- Cuts through a wire's insulation and joins its copper to a circuit board, without solder.
- Datum: rear face of the board, on the hole's axis; distances rearward, mm.
- Board: plated hole 1.0, through 1.6.
- Wire: lies across the blade with its centre at 5.4 when home. Copper 0.4 to 0.57, insulation 1.05 to 1.5. It is pushed in with up to 25 N.
- Wire cap: supports the wire on both sides of a slot 0.8 wide; the slot ends at 7.4.
- Block floor: pocket 0.6 x 2.5, from 2.5 to 3.7.
- Next blade: 2.9 away in the same row.
- Current up to 0.48 A; dry indoor air; occasional rewiring.
- Eight per jack, so 4,000,000 a year.

Four million a year and a cut edge that must spring point to a progressive die. I use 0.4 mm phosphor bronze, tinned in a barrel.

The blade is 7 mm long and 2.4 mm wide. Its slot is 0.32 mm, narrower than the thinnest copper and 0.8 of the strip's thickness, so it can still be punched. It is 5.3 mm long, which lets the two tines open for 0.57 mm copper, though they take some set on it. Each tine opens by 0.125 mm, 3.7 mm from the slot's root, and only about 0.08 mm of that springs back. The slot then stays about 0.41 mm wide, so 0.4 mm copper put in after 0.57 mm would lie loose. Tines slim enough to spring back the whole 0.125 mm would be about 0.64 as wide (0.08 / 0.125). Stiffness goes with the cube of the width, so they would grip 0.4 mm copper with only about a quarter of the force. I therefore keep the wide tines and the usual rule for such blades: rewire only with copper as thick as the last or thicker. The same 0.57 mm copper, put in again, still opens each tine by the 0.08 mm that it springs. I ask for this rule to stand in the jack's instructions; whoever changes to thinner copper needs a new jack. A bevelled mouth, 1.3 mm wide and 0.7 mm deep, gathers the wire and starts the cut.

At the other end, a tail 1.1 mm wide presses into the 1.0 mm hole. An eye punched through it lets the tail spring inward. Shoulders 1.6 mm wide then rest on the board and pass the 25 N push straight into it.

The model, in OpenSCAD:

```openscad
/* IDC, drawn from the board's rear face with y rearward; the hole's axis lies at z = 0.2, in mid-strip. BOARD_Y and IDC_TIP count from the jack's face. */

$fn = 96;

TAIL_OUT = 0.6;
BOARD_T = 1.6;
BOARD_Y = 14.0;
IDC_HOLE = 1.0;
IDC_T = 0.4;
IDC_W = 2.4;
IDC_FOOT_W = 1.6;
IDC_TIP_W = 2.0;
IDC_TIP = 22.6;
// for the plated press-fit hole of IEC 60352-5
EYE_W = 1.1;
EYE_NECK = 0.96;
EYE_LAND = 0.3;
EYE_L = 1.8;
// for 23 to 26 AWG
IDC_SLOT = 0.32;
IDC_SLOT_L = 5.3;
IDC_MOUTH = 1.3;
IDC_LEAD = 0.7;
BOARD_BACK = BOARD_Y + BOARD_T;

tip = IDC_TIP - BOARD_BACK;
neck = EYE_NECK / 2;
root = tip - IDC_SLOT_L;

// A press-fit tail that swells round its eye, a shoulder at y = 0, and two long, tapered tines whose bevelled mouth cuts the insulation.
// Each corner is [x, y, fillet radius].
half = [
    [IDC_HOLE / 2 - 0.2, -BOARD_T - TAIL_OUT, 0.2],  // tail end
    [neck, -BOARD_T, 0],
    [EYE_W / 2, -(BOARD_T + EYE_LAND) / 2, 0],
    [EYE_W / 2, -(BOARD_T - EYE_LAND) / 2, 0],
    [neck, 0, 0],
    [IDC_FOOT_W / 2, 0, 0],
    [IDC_W / 2, root / 2, 0],
    [IDC_W / 2, root, 0],
    [IDC_TIP_W / 2, tip, 0.15],  // outer corners of the tines
    [IDC_MOUTH / 2, tip, 0],
    [IDC_SLOT / 2, tip - IDC_LEAD, 0],
    [IDC_SLOT / 2, root, 0.15]  // bottom of the wire slot
];
idc_corners = concat(
    half,
    [for (i = [len(half) - 1 : -1 : 0]) [-half[i][0], half[i][1], half[i][2]]]
);

function xy(p) = [p[0], p[1]];
function unit(v) = v / norm(v);

// Arc of radius r that rounds corner p between its neighbours a and b
function fillet(a, p, b, r) =
    let (
        u = unit(a - p),
        v = unit(b - p),
        h = acos(u * v) / 2,
        c = p + unit(u + v) * r / sin(h),
        d = p + u * r / tan(h) - c,
        start = atan2(d[1], d[0]),
        sweep = -sign(cross(u, v)) * (180 - 2 * h),
        n = ceil($fn / 4)
    )
    [for (i = [0 : n]) c + r * [cos(start + sweep * i / n), sin(start + sweep * i / n)]];

function rounded(pts) =
    let (n = len(pts))
    [
        for (i = [0 : n - 1])
            let (p = pts[i])
            each p[2] == 0
                ? [xy(p)]
                : fillet(xy(pts[(i + n - 1) % n]), xy(p), xy(pts[(i + 1) % n]), p[2])
    ];

// the eye lets the tail spring in its plated hole
module eye() {
    translate([0, -BOARD_T / 2])
        hull()
            for (s = [-1, 1])
                translate([0, s * (EYE_L - IDC_SLOT) / 2])
                    circle(d = IDC_SLOT);
}

module idc() {
    linear_extrude(height = IDC_T)
        difference() {
            polygon(rounded(idc_corners));
            eye();
        }
}

idc();
```
